Two battery packs slide side by side into a drone's box, 24 mm apart. Something between them has to guide them in, and take the push of one pack when the drone brakes or lands hard: 2.5 kg at 5 g.

Take the box's centre as origin, y along the packs. Each pack is 222 mm long, from y −115 to 107, its long edges are rounded by 4 mm, and its underside is 3 mm above the tray. It is 92 mm wide and 63 mm high, and a strap round its length holds it down on the tray. Two upright metal posts, 12 mm square, stand midway between the packs at y −120.5 and 111. Their corners must not catch a pack as it slides past. The post at y 111 carries the doors' steel strike on its outer face: 20 mm wide, 1.5 mm thick, from 26 to 66 mm above the tray. The end wall's inner face is at y −126.5; the door side must stay clear beyond y 117. The packs' wrap is soft and must not be cut. Only 30 are needed each year.

The packs' soft wrap rules out a bare metal guide, so the rail is a strip of stiff closed-cell foam, laser-cut from 20 mm sheet and bonded to the tray.

It is 22 mm wide, which leaves each pack 1 mm of play: enough to slide, too little to gather speed. The push is 2.5 x 9.81 x 5 = 123 N. Over some 222 x 13 mm of flat pack side that is about 0.04 MPa. The pack's middle is 34.5 mm above the tray, higher than the rail, so the push also tries to tip it: 123 N x 21 mm = 2.6 N m about the middle of that strip. The pack's weight, 42 mm from the edge it would tip on, holds 1.0 N m. The strap must hold the rest, so it has to press the pack down with at least 37 N.

The strip is 242.5 mm long and runs past the packs at both ends. There a 12.5 mm notch takes each post, so the rail ends in two prongs, 4.75 mm wide, that cover the post's corners. The 2 mm chamfers on the prongs lead in a pack that strays by up to 2 mm. One that strays further meets the steel strike first: it stands 2 mm in front of the foam, and the rail can't cover it, as the doors shut there. The strike's upright edges must therefore be rounded to 0.5 mm before it is fitted, or they can cut the wrap. The posts also back up the glue when the rail is pushed sideways.

The model, in CadQuery:

```python
"""Middle rail. x and y are measured from the box's centre, z from the tray's upper face."""

import cadquery as cq

BOX_L = 256
BOX_T = 1.5
BOX_POST, BOX_POST_Y = 12, 111
END_POST_Y = (BOX_POST - BOX_L) / 2 + BOX_T  # the middle post at the closed end stands against the walls, which meet on it
PACK_W = 92
PACK_X = 58
RAIL_H = 20
RAIL_PLAY = 1


def battery_rail(x0, x1, post_x, far_y=-BOX_POST_Y):
    """Stiff foam along the packs' sides. It takes their push in the direction of flight, and its ends cover the corners of two posts."""
    posts = (
        cq.Workplane("XY")
        .pushPoints([(post_x, far_y), (post_x, BOX_POST_Y)])
        .rect(BOX_POST + 0.5, BOX_POST + 0.5)
        .extrude(RAIL_H)
    )
    return (
        cq.Workplane("XY", origin=(x0, (far_y + BOX_POST_Y) / 2, 0))
        .box(x1 - x0, BOX_POST_Y - far_y + BOX_POST - 1, RAIL_H, centered=(False, True, False))
        .edges("|Z")
        .filter(lambda e: abs(e.Center().x - post_x) > BOX_POST / 2)
        .chamfer(2)
        .cut(posts)
    )


half = PACK_X - PACK_W / 2 - RAIL_PLAY

result = battery_rail(-half, half, 0, END_POST_Y)
```
